- Job: joins the negative leads of four batteries to twelve motor drives in a six-arm drone.
- Datum: the frame's centre. Arms point to 30, 90, 150, 210, 270 and 330 degrees.
- Supports: insulators with M6 studs at radius 120, at 60, 120, 240 and 300 degrees.
- Drive leads: two per arm, with lugs 13 mm wide on M6 screws 140 mm out and 7 mm to each side.
- Battery leads rise at x ±63, y ±14. Their right-angle lugs, 16 mm wide, reach 21 mm outwards to M6 screws.
- Two small M4 terminals at x ±84, y 0.
- Keep clear of the 17 mm hexagon posts 160 mm out along each arm and 24 mm to each side.
- Current: 430 A steady, 1,390 A at short peaks. Air cooled, vibrating.
- Screws can be reached only from above.
- 30 a year.

A closed ring lets current reach each arm from both sides. The batteries come in at two opposite ears, so the busiest stretch, between an ear and the next arm, carries one arm's 232 A and half of another's: 348 A at peak. The ring is 16 × 6 mm, which gives 3.6 A/mm² there and about 1.1 in steady flight.

Copper sheet of 6 mm also gives an M6 thread six turns. All lugs can then be screwed down from above with no nuts beneath. Tin keeps the contact faces sound.

Each arm has an outward pad 30 mm wide, enough for two lugs side by side, and it stops short of the posts. Each ear is 44 mm wide for two battery lugs, with the M4 terminal between them. Round pads widen the ring to 20 mm at the insulators, where 6.6 mm holes would otherwise leave only 9.4 mm of copper. The 13.4 mm left is still less than the ring's 16 mm, but it carries only half an arm's current, 116 A at peak, or 1.4 A/mm².

It is laser-cut flat and then tapped. No tooling is needed for 30 a year.

The part in CadQuery (millimetres):

```python
"""Minus busbar."""

import math
import cadquery as cq

ARMS = (90, 270, 30, 150, 210, 330)
CLEAR = {3: 3.4, 4: 4.5, 5: 5.5, 6: 6.6, 8: 9}
BUS_R = 120
RING_W = 16
BUS_W = 24
BUS_T = 6
INSULATOR_ANGLES = (60, 120, 240, 300)
MINUS_LUG = (140, 7)  # along and across an arm, once on each side
ELBOW_PITCH = 28
MINUS_EAR_X = 84
MINUS_INPUTS = [(x * MINUS_EAR_X, y * ELBOW_PITCH / 2) for x, y in ((-1, 1), (-1, -1), (1, -1), (1, 1))]


def polar(radius, angle):
    return radius * math.cos(math.radians(angle)), radius * math.sin(math.radians(angle))


def at_branches(spot):
    """A place for each of the twelve drives, with X along its arm."""
    radius = math.hypot(*spot)
    angle = math.degrees(math.atan2(spot[1], spot[0]))
    return [polar(radius, bearing + s * angle) for bearing in ARMS for s in (1, -1)]


INSULATORS = [polar(BUS_R, a) for a in INSULATOR_ANGLES]
MINUS_LUGS = at_branches(MINUS_LUG)
FEED_POINTS = [(s * MINUS_EAR_X, 0) for s in (-1, 1)]
MINUS_BAR_THREADS = {6: MINUS_LUGS + MINUS_INPUTS, 4: FEED_POINTS}


# A ring with a pad at each insulator
bar = cq.Workplane("XY").circle(BUS_R + RING_W / 2).circle(BUS_R - RING_W / 2).extrude(BUS_T)
bar = bar.union(cq.Workplane("XY").pushPoints(INSULATORS).circle(BUS_W / 2 - 2).extrude(BUS_T))

# Lug pads on the arms
lug_pad = (
    cq.Workplane("XY")
    .box(MINUS_LUG[0] - BUS_R + RING_W / 2, 2 * MINUS_LUG[1] + RING_W, BUS_T, centered=(False, True, False))
    .edges("|Z")
    .fillet(4)
    .translate((BUS_R, 0, 0))
)
for bearing in ARMS:
    bar = bar.union(lug_pad.rotate((0, 0, 0), (0, 0, 1), bearing))

# Input ears, inward from the ring
ear_length = BUS_R - MINUS_EAR_X + 10
ear = (
    cq.Workplane("XY")
    .box(ear_length, ELBOW_PITCH + RING_W, BUS_T, centered=(False, True, False))
    .edges("|Z")
    .fillet(2)
    .translate((BUS_R - ear_length, 0, 0))
)
for angle in (0, 180):
    bar = bar.union(ear.rotate((0, 0, 0), (0, 0, 1), angle))

# Round holes: pairs of a diameter and its places
for d, spots in ((CLEAR[6], INSULATORS), *MINUS_BAR_THREADS.items()):
    bar = bar.cut(cq.Workplane("XY").pushPoints(spots).circle(d / 2).extrude(BUS_T))

result = bar
```
